A 32 inch display hangs from the ceiling inside our drinks kiosk, and two of these carry it. The display weighs 5 kg, and its centre of mass lies about 25 mm in front of its back face.

Measure from the centre of the display's hole pattern, on the back face. The pattern is a 200 mm square of M6 threads; each hanger takes one upright pair, 100 mm above and below the centre. The ceiling's underside is 440 mm above the centre. It is 1.5 mm steel sheet, open from above during assembly, and may be drilled behind the display.

The cabin is shut in use, so nobody leans on the screen, but the air is damp. Make 240 a year.

Each hanger carries 2.5 kg, about 25 N. One bent strip does the job: it runs down the display's back and turns 45 mm to the rear under the ceiling.

I use S235, 3 mm thick and 44 mm wide. The ceiling screws sit 28 mm behind the display's back, so the lever is 28 + 25 = 53 mm. Across the two screw holes the stress is 25 x 53 / (33 x 3² / 6) = 27 MPa, far below yield. The long strip would sway under a push, which is acceptable behind closed doors.

Two 6.6 mm holes match the display's threads, and the strip ends 20 mm below the lower one. Two 5.5 mm holes, 24 mm apart, take M5 screws through the ceiling and stop the hanger from turning. Laser and one bend need no tooling, and powder coating keeps off rust.

Without these four holes the hanger can't be screwed to anything. The two 6.6 mm holes are on the upright's centreline, 100 mm above and below the pattern's centre, and the two 5.5 mm holes are in the top flange, 12 mm to each side of the centreline and 28 mm behind the display's back.

The model, in CadQuery:

```python
"""Display hanger. The origin is on the display's back face, level with the hole pattern's centre but on this hanger's centreline, 100 mm to the side; y points to the rear, z up."""

import cadquery as cq

CEILING = 1880
DISPLAY_AT = (695, 490, 1440)
VESA = 200

t = 3
radius = 3
top = CEILING - DISPLAY_AT[2]
bottom = -VESA / 2 - 20

part = (
    cq.Workplane("YZ")
    .polyline([(45, top), (0, top), (0, bottom), (t, bottom), (t, top - t), (45, top - t)])
    .close()
    .extrude(22, both=True)
)
part = part.edges(cq.selectors.NearestToPointSelector((0, 0, top))).fillet(radius + t)
part = part.edges(cq.selectors.NearestToPointSelector((0, t, top - t))).fillet(radius)

# for the M6 screws into the display
part = part.cut(
    cq.Workplane("XZ")
    .pushPoints([(0, -VESA / 2), (0, VESA / 2)])
    .circle(6.6 / 2)
    .extrude(-t)
)

# for the M5 screws through the ceiling
part = part.cut(
    cq.Workplane("XY", origin=(0, 0, top))
    .pushPoints([(-12, 28), (12, 28)])
    .circle(5.5 / 2)
    .extrude(-t)
)

result = part
```
